Low guards keep feet away from the ends of a cabinet on the side of a driverless vehicle. Each guard needs a root by which it can be removed from the vehicle's side.

- The vehicle's side is a flat vertical steel plate with two M10 threads, one above the other, 58 and 94 above the floor.
- The guard is a horizontal plate 20 thick, from 10 to 30 above the floor, reaching 235 out. It is permanently joined to this part.
- Along the vehicle, the cabinet's end is 43 from the threads' line on one side, and another guard is 38 away on the other.
- Stay at least 5 above the floor.
- A foot or a pallet may push the guard's outer edge with 500 N, vertically or along the vehicle.
- Yearly need: 60.

The guard levers on its root, so the root has to spread that moment over the vehicle's side. A flat plate does so: S235, 10 thick, laser cut, welded to the guard and powder coated with it.

It is 64 wide, which leaves 11 to the cabinet and 6 to the other guard. A push along the vehicle gives 500 x 245 = 122,500 N mm. Over the 32 mm from the bolts' line to the edge, that asks 3.8 kN of two M10 bolts together.

A vertical push bends the plate with 117,500 N mm. Its weakest section, at the lower bolt hole, has 53 x 10² / 6 = 883 mm³ and sees 133 MPa.

The plate runs from 7 to 115 above the floor, so the guard's weld has metal on both sides and the upper bolt has 21 above it. The two holes are 11 mm, for easy fitting.

The model, in build123d:

```python
"""Foot tab."""

from build123d import *

CLEAR = {4: 4.5, 5: 5.5, 6: 6.6, 8: 9, 10: 11, 12: 13.5, 14: 15.5}  # ISO 273 clearance holes
TOE_LOW = 7
TAB_T, TAB_W, TAB_TOP, TAB_BOLT_Z = 10, 64, 115, (58, 94)


def holes(plane, spots, d, reach=25):
    """Holes that reach so far to both sides of a plane. A hole at a thread's own diameter is tapped."""
    with Locations(plane), Locations(*spots):
        Cylinder(d / 2, 2 * reach, mode=Mode.SUBTRACT)


def slab(plane, width, height, t, radius, about=(0, 0), mode=Mode.ADD):
    """A rectangle with round corners, t thick from the plane."""
    with BuildSketch(plane) as outline, Locations(about):
        RectangleRounded(width, height, radius)
    extrude(outline.sketch, amount=t, mode=mode)


with BuildPart() as tab:
    slab(Plane.YZ, TAB_W, TAB_TOP - TOE_LOW, -TAB_T, 3, (0, (TAB_TOP + TOE_LOW) / 2))
    holes(Plane.YZ, [(0, z) for z in TAB_BOLT_Z], CLEAR[10])

result = tab.part
```
